A toothed belt in a robot's forearm runs on a small pulley at the end of a motor shaft, at up to 6,000 rpm. Something has to hold the pulley on the shaft and keep the belt from walking off its open end.

Measured from the pulley's open end face: the 19 mm shaft stops 0.5 short of it and has an M6 thread in its end. The teeth are 54.7 across, and the back of the belt runs at 59. The belt is 20 wide on 23.5 of teeth. A cover closes the space 16 beyond the face, screw head included, and there is room for 100 in diameter.

The pulley is keyed, so no torque passes here. The air is dry but dusty. One per robot, 200 robots a year.

Both jobs fit in one flat disc under the M6 screw. Because the shaft ends 0.5 mm short, the disc bears on the pulley and clamps it against the shaft's shoulder.

The disc is 63 mm across. It stands 2 mm above the back of the belt all round, enough to turn it back if it wanders. It is 3 mm thick, so with a 6 mm screw head it takes 9 of the 16 mm up to the cover.

I laser-cut it from mild steel sheet, with a 6.6 mm hole. Tumbling takes the burr off the rim, which would otherwise cut the belt's edge, and zinc plating keeps it from rusting.

The part in build123d (millimetres):

```python
"""Pulley washer."""

from collections import namedtuple
from build123d import *

CENTRE = (0, 0)
CLEAR = {3: 3.4, 4: 4.5, 5: 5.5, 6: 6.6, 8: 9, 10: 11, 12: 13.5, 16: 17.5}
Motor = namedtuple("Motor", "name frame length pilot circle screw shaft reach key key_high end_screw flange cap grams")
ARM_MOTOR = Motor("AC servo motor 2 kW 400 V, 6.4 N m, to 6000 rpm, with shaft seal, 24 V brake and 17-bit absolute encoder", 100, 170, 95, 115, 8, 19, 40, 6, 2.5, 6, 10, 32, 6500)
END_WASHER = 3.04
PULLEY_RIM_D = 63
ADD = Mode.ADD
CUT = Mode.SUBTRACT


def spot(axis, at, level):
    return Vector({"X": (level, *at), "Y": (at[0], level, at[1]), "Z": (*at, level)}[axis[-1]])


def sign(way):
    return -1 if way[0] == "-" else 1


def toward(way):
    return spot(way, CENTRE, sign(way))


def sketch_of(runs, place):
    return Face(Wire([(Edge.make_line if len(run) == 2 else Edge.make_three_point_arc)(*map(place, run)) for run in runs]))


def prism(axis, runs, start, end, edge=0):
    """An outline drawn out along an axis, the edge at its end rounded."""
    solid = Solid.extrude(sketch_of(runs, lambda p: spot(axis, p, start)), spot(axis, CENTRE, end - start))
    return solid.fillet(edge, [e for e in solid.edges() if abs(e.center().dot(toward(axis)) - end) < 1e-4]) if edge else solid


def pad(axis, runs, start, end, edge=0, mode=ADD):
    add(prism(axis, runs, start, end, edge), mode=mode)


Flat = namedtuple("Flat", "thickness outline holes openings", defaults=((),))


def disc(d):
    return [((d / 2, 0), (0, d / 2), (-d / 2, 0)), ((-d / 2, 0), (0, -d / 2), (d / 2, 0))]


PULLEY_WASHER = Flat(END_WASHER, disc(PULLEY_RIM_D), [(CENTRE, CLEAR[ARM_MOTOR.end_screw])])
flat = PULLEY_WASHER

with BuildPart() as piece:
    pad("Z", flat.outline, 0, flat.thickness)
    for opening in flat.openings:
        pad("Z", opening, 0, flat.thickness, mode=CUT)
    for at, d in flat.holes:
        with Locations(at):
            Hole(d / 2)

result = piece.part
```
